We need an insulating cover for the place where the hand holds a steel micrometer bow. One goes on each side, so 8,000 a year.

Measure down from the measuring axis and sideways from the middle of the bow. Each side has a pocket 2.25 mm deep. At the surface its upper edge is 71.2 mm down in the middle and at most 67.4 mm down at 21 mm to either side. Its lower edge is 99.8 mm down in the middle and at least 93.7 mm at 28 mm to either side. The walls lean 20 degrees, with a 1.5 mm fillet at the floor. Down to 80 mm, stay within 27 mm of the middle, because holes follow.

Two 4 mm holes, 85 mm down and 12 mm to either side, pass through the 6 mm web and are shared by both covers. Stay within 2 mm above the surface. Expect oil, coolant and a firm squeeze, but no measuring force.

The plate has to slow the hand's warmth, so I cover the middle of the pocket with plastic and let it stand 1.2 mm proud: 3.45 mm of ABS between skin and web. At 8,000 a year a small injection mould pays.

The outline is the same left and right, so one moulding fits both sides of the bow. It is 54.6 mm wide and follows the pocket's curved edges with a small gap. The underside tapers in by 38 degrees. That makes it about 1.8 mm smaller all round at the floor, clear of the fillet, so the plate sits on the web and not on the corner.

Two 3.7 mm pegs locate it in the 4 mm holes while the adhesive sets. They are 2.5 mm long, so the pegs of two opposite plates leave 1 mm between them in the 6 mm web. Pegs and tapers all lie along the mould's pull. A sloped border leads up to the top, so no square edge meets the fingers.

The model, in FreeCAD:

```python
"""Grip plate."""

import math

import FreeCAD as App
import Part
from FreeCAD import Vector

FRAME_T, WEB_T = 10.5, 6  # thickness of the bow and of its web; half the difference is the pocket's depth
PLATE_TOP, PLATE_BOTTOM = (21, -67.7, -71.5), (27.3, -93.3, -99.3)  # half width, y of the corners, y of the middle
PLATE_SIDE_R, PLATE_EDGE, PLATE_CROWN, PLATE_BEVEL, PLATE_UNDER = 45, 0.6, 0.6, 65, 38
PEG_X = 12
PEG_Y = -85
PEG_D = 3.7
PEG_L = 2.5

(x0, y0, top), (x1, y1, bottom) = PLATE_TOP, PLATE_BOTTOM
depth = (FRAME_T - WEB_T) / 2

# the sides are hollow: their middle lies inward of the chord
chord = Vector(x0 - x1, y0 - y1, 0)
sag = PLATE_SIDE_R - math.sqrt(PLATE_SIDE_R**2 - (chord.Length / 2) ** 2)
side_x = (x0 + x1) / 2 - chord.y / chord.Length * sag
side_y = (y0 + y1) / 2 + chord.x / chord.Length * sag

bottom_arc = Part.Arc(Vector(-x1, y1, 0), Vector(0, bottom, 0), Vector(x1, y1, 0)).toShape()
right_arc = Part.Arc(Vector(x1, y1, 0), Vector(side_x, side_y, 0), Vector(x0, y0, 0)).toShape()
top_arc = Part.Arc(Vector(x0, y0, 0), Vector(0, top, 0), Vector(-x0, y0, 0)).toShape()
left_arc = Part.Arc(Vector(-x0, y0, 0), Vector(-side_x, side_y, 0), Vector(-x1, y1, 0)).toShape()
rim = Part.Wire([bottom_arc, right_arc, top_arc, left_arc])


def layer(z, height, foot, head):
    """Slice of the plate from z up, its outline inset by foot below and by head above."""

    def cone(arc, sign):
        circle = arc.Curve
        return Part.makeCone(
            circle.Radius + sign * foot, circle.Radius + sign * head, height, circle.Center + Vector(0, 0, z)
        )

    block = Part.makeBox(2 * x1 + 2, y0 - bottom + 2, height, Vector(-x1 - 1, bottom - 1, z))
    side = cone(right_arc, 1)
    block = block.common(cone(bottom_arc, -1))
    block = block.cut(cone(top_arc, 1))
    block = block.cut(side)
    return block.cut(side.mirror(Vector(0, 0, 0), Vector(1, 0, 0)))


edge_inset = PLATE_EDGE * math.tan(math.radians(2))
crown_inset = edge_inset + PLATE_CROWN * math.tan(math.radians(PLATE_BEVEL))
plate = layer(0, PLATE_EDGE, 0, edge_inset)
crown = layer(PLATE_EDGE, PLATE_CROWN, edge_inset, crown_inset)

inset = depth * math.tan(math.radians(PLATE_UNDER))
base = rim.makeOffset2D(-inset, 2)
base.translate(Vector(0, 0, -depth))
under = Part.makeLoft([rim, base], True, False)

pegs = [
    Part.makeCylinder(PEG_D / 2, PEG_L, Vector(x, PEG_Y, -depth - PEG_L))
    for x in (-PEG_X, PEG_X)
]

result = plate.fuse(crown).fuse(under).multiFuse(pegs)
Part.show(result)
```
